The cap closes the top of a small outrunner motor's rotor and drives a drone propeller. Heights are from the motor's mounting face.

- Shaft: a 2.02 mm collar from z = 8.9 to 11.4, with a 3 mm flange below it as a stop.
- Rotor ring: steel, 16.5 mm bore, 17.8 mm outside, top edge at z = 8.9.
- Twelve magnets lie inside the ring, each 24 degrees wide, tops at z = 8.1. They need even spacing while their adhesive sets.
- Coils below reach z = 8.5 and must be cooled.
- The propeller sits at z = 11.5. Two M2 x 7 screws, 5 mm apart, pass through its 4.7 mm hub.
- Peak torque 33 mN m; thrust 4 N, pulling the cap off the shaft.
- 12,000 pieces yearly.

Shaft bore and ring seat must share one axis, so both are turned in one chucking from 7075-T6 bar. Windows, threads and notches are then milled.

The hub is 2.6 mm thick. The screws enter 2.3 mm, so they cannot reach the coils. The bore grips the collar over 1.9 mm; even at 10 MPa and a friction of 0.1 that holds 12 N, three times the thrust.

Ten windows let air onto the coils. The spokes between them are 0.9 mm wide, and peak torque bends them to less than 10 MPa. The upper face is a shallow cone, thicker toward the hub.

A 16.52 mm spigot centres the ring with a light press. Its lower edge is notched into twelve teeth, 0.8 mm high, and each magnet drops between two of them with 0.4 degrees of play. No separate spacing jig is needed.

CAD program (build123d, mm):

```python
"""Bell cap."""

from build123d import *

M2 = 2
LEAD_IN = 0.3
SIDES = (1, -1)
BELL_D = 17.8
PROP_SEAT_Z = 11.5
PROP_SEAT_D = 8.4
POLES = 12
MAGNET_ARC = 24
RING_BORE = 16.5
CAP_Z = 8.9
CAP_RIM, CAP_CONE, CAP_SPIGOT, CAP_SPIGOT_BORE, RIM_BREAK, PRESS = 0.7, 1.9, 0.8, 15.2, 0.15, 0.02
COMB_H, COMB_PLAY = 0.8, 0.4  # teeth on the spigot that space the magnets, and the play of each magnet in degrees
WINDOWS, SPOKE_W, WINDOW_IN, WINDOW_OUT, WINDOW_R = 10, 0.9, 4.3, 7.6, 0.55
COLLAR_D = 2
PROP_BOLTS = [(0, s * 2.5) for s in SIDES]


def revolved(profile):
    """A solid of revolution about z from (radius, z) corners."""
    with BuildPart(mode=Mode.PRIVATE) as solid:
        with BuildSketch(Plane.XZ):
            Polygon(*profile, align=None)
        revolve(axis=Axis.Z)
    return solid.part


def bell_windows():
    with BuildSketch(mode=Mode.PRIVATE) as windows:
        Circle(WINDOW_OUT)
        Circle(WINDOW_IN, mode=Mode.SUBTRACT)
        with PolarLocations(BELL_D / 4, WINDOWS):
            Rectangle(BELL_D / 2, SPOKE_W, mode=Mode.SUBTRACT)
        fillet(windows.vertices(), WINDOW_R)
    return windows.sketch


rim, spigot, bore, foot = BELL_D / 2, (RING_BORE + PRESS) / 2, COLLAR_D / 2, CAP_Z - CAP_SPIGOT - COMB_H
with BuildPart(mode=Mode.PRIVATE) as notch:
    with BuildSketch(Plane.XZ):
        with Locations((WINDOW_IN, foot)):
            Rectangle(rim, COMB_H, align=Align.MIN)
    revolve(axis=Axis.Z, revolution_arc=MAGNET_ARC + COMB_PLAY)
with BuildPart() as cap:
    add(revolved([(bore + LEAD_IN, CAP_Z), (CAP_SPIGOT_BORE / 2, CAP_Z), (CAP_SPIGOT_BORE / 2, foot), (spigot - LEAD_IN, foot), (spigot, foot + LEAD_IN), (spigot, CAP_Z),
                  (rim, CAP_Z), (rim, CAP_Z + CAP_RIM - RIM_BREAK), (rim - RIM_BREAK, CAP_Z + CAP_RIM), (PROP_SEAT_D / 2, CAP_Z + CAP_CONE),
                  (PROP_SEAT_D / 2, PROP_SEAT_Z), (bore, PROP_SEAT_Z), (bore, CAP_Z + LEAD_IN)]))
    with PolarLocations(0, POLES, -COMB_PLAY / 2):
        add(notch.part, mode=Mode.SUBTRACT)
    with BuildSketch(Plane.XY.offset(CAP_Z)):
        add(bell_windows())
        with Locations(*PROP_BOLTS):
            Circle(M2 / 2)
    extrude(amount=PROP_SEAT_Z - CAP_Z, mode=Mode.SUBTRACT)

result = cap.part
```
